The hub you're designing joins the turret gear of a rover's arm to the plinth that carries the shoulder.

Zero is the end face of the gear's output sleeve, up is positive. The sleeve's nose is 32.96 mm across and stands up through a spring washer (33.2 to 39.6 mm), which must be pressed from a face at -2.6. The washer lies on a sealed ball bearing, whose top is at -4.5. Around it lies a fixed ring, 41.5 mm inside and 54 outside, with its top at -1.6. The plinth's underside is at +10. The plinth is 44 mm across and 6 mm thick, with an 18 mm bore to centre it. Four M3 screws on a 24 mm circle come down through the plinth into the sleeve.

A fixed 3 mm pin at radius 24.5 mm reaches +0.3. It must stop the turret 2° beyond ±150°, and mid-travel lies midway between two screws. The gear stalls at 8.4 N m; the arm tilts the hub with about 3.5. Sand must not get into the gear. Two a year.

The hub is one turned piece of 7075, because the sleeve's centring, the spring's face and the plinth's pilot must share an axis.

Its underside has a 33 mm bore over the sleeve's nose and a ring down to -2.6 that presses the spring washer. That ring is 40.7 mm across, so it dips into the fixed ring with 0.4 mm all round. A 54 mm rim covers the top with another 0.4 mm. Together they make a labyrinth that doesn't rub. It holds back coarse sand only: grains under 0.4 mm can pass, and the bearing's seal keeps those out of the gear.

The stop is an arc groove in the rim, 3.2 mm wide and 2 deep, that lets the pin travel 304°. At stall the pin presses with 8.4/0.0245 = 343 N over 1.5 mm of height, about 76 MPa, which 7075 bears.

A 44 mm neck continues to the plinth, with four clearance holes for the long screws. A 16 mm hollow from below saves mass. It ends under a 1.5 mm lid at the top of the pilot, flush with the plinth, so the screws' circle surrounds a closed centre and no sand falls through.

The model, in FreeCAD:

```python
"""Turret hub. Its pilot is closed and ends flush with the plinth, which keeps sand out of the gear.
The end face of the gear's sleeve, the brief's zero, lies on z = 28.5 here."""

import math
import FreeCAD as App
import Part
from FreeCAD import Vector

CLEAR = {1.6: 1.8, 2: 2.4, 2.5: 2.9, 3: 3.4, 4: 4.5}  # clearance holes, ISO 273
PLAY = 0.04  # a pilot is this much under its bore
LEAD = 0.4  # lead-in chamfers
EDGE = 0.2  # broken edges of thin walls
DOWEL_D = 3
STOP_PLAY = 0.2  # a stop's slot is this much wider than its pin
FLOOR_Z = 154

# strain wave set 11, bearings 6707; washer: bore, outside, sheet, fitted height (3.55 free)
bearing, bearings_z = (35, 44, 5), (9, 19)
shoulder_out, barrel, ring_pcd = 41.5, 54, 49
sleeve_end, out_pcd, out_screw = 28.5, 24, 3
nose, washer = 33, (33.2, 39.6, 0.5, 1.9)

RETAINER_T, RETAINER_PILOT, LABYRINTH, STOP_DEEP, OVERRUN = 2, 0.5, 0.4, 2, 2  # OVERRUN: degrees from the end of a range to its stop
RETAINER_GAP = 0.4
rings_end = bearings_z[1] + bearing[2]
housing_end = rings_end + RETAINER_PILOT
retainer_top = housing_end + RETAINER_GAP + RETAINER_T
hub_z = retainer_top + LABYRINTH
TURRET_RANGE = (-150, 150)
FOOT_T = 4
HOUSING_BACK = -8.5
TURRET_Z = FLOOR_Z + FOOT_T - HOUSING_BACK
NECK_D, NECK_BORE, NECK_TOP, HUB_RIM_T = 44, 16, 205, 3.5
PLINTH_T = 6
NECK_LID = 1.5


def polar(r, angle, z=0):
    return Vector(r * math.cos(math.radians(angle)), r * math.sin(math.radians(angle)), z)


def circle_of(pcd, n, start=0, z=0):
    return [polar(pcd / 2, start + k * 360 / n, z) for k in range(n)]


def half_section(*corners):
    """A turned piece's section from (diameter, z) corners; a third number chamfers that corner."""
    points, spots = [], [Vector(c[0] / 2, 0, c[1]) for c in corners]
    for k, (corner, spot) in enumerate(zip(corners, spots)):
        if len(corner) > 2:
            for other in (spots[k - 1], spots[(k + 1) % len(spots)]):
                points.append(spot + (other - spot).normalize() * corner[2])
        else:
            points.append(spot)
    return Part.Face(Part.makePolygon(points + points[:1]))


def stop_slot(z, r, start, end, pin=DOWEL_D):
    """The slot in which a stop pin runs from one angle to the other."""
    slack = math.degrees(STOP_PLAY / 2 / r)
    start, end = start + slack, end - slack
    middle, half = (start + end) / 2, (pin + STOP_PLAY) / 2
    inner, outer = r - half, r + half
    arcs = [
        Part.Arc(polar(outer, start, z), polar(outer, middle, z), polar(outer, end, z)),
        Part.Arc(polar(outer, end, z), polar(r, end, z) + polar(half, end + 90), polar(inner, end, z)),
        Part.Arc(polar(inner, end, z), polar(inner, middle, z), polar(inner, start, z)),
        Part.Arc(polar(inner, start, z), polar(r, start, z) + polar(half, start - 90), polar(outer, start, z)),
    ]
    return Part.Face(Part.Wire([arc.toShape() for arc in arcs]))


STOP_PIN_ANGLE = 90


def hub_nose():
    """The corners of a hub's section toward the joint: it seats on the sleeve's end and presses the wave washer."""
    face, d = rings_end + washer[3], shoulder_out - 2 * LABYRINTH
    return [(nose, sleeve_end), (nose, face, LEAD), (d, face, EDGE), (d, hub_z), (barrel, hub_z, EDGE)]


top = NECK_TOP - TURRET_Z
section = half_section(
    (NECK_BORE, sleeve_end), *hub_nose(),
    (barrel, hub_z + HUB_RIM_T, LEAD), (NECK_D, hub_z + HUB_RIM_T),
    (NECK_D, top, LEAD), (NECK_BORE + 2 - PLAY, top),
    (NECK_BORE + 2 - PLAY, top + PLINTH_T, LEAD), (0, top + PLINTH_T),
    (0, top + PLINTH_T - NECK_LID), (NECK_BORE, top + PLINTH_T - NECK_LID))
hub = section.revolve(Vector(0, 0, 0), Vector(0, 0, 1), 360)

holes = [Part.makeCylinder(CLEAR[out_screw] / 2, top - sleeve_end, p)
         for p in circle_of(out_pcd, 4, 45, sleeve_end)]
hub = hub.cut(holes)

groove = stop_slot(hub_z, ring_pcd / 2,
                   STOP_PIN_ANGLE - TURRET_RANGE[1] - OVERRUN,
                   STOP_PIN_ANGLE - TURRET_RANGE[0] + OVERRUN).extrude(Vector(0, 0, STOP_DEEP))
hub = hub.cut(groove)

result = hub.removeSplitter()
Part.show(result)
```
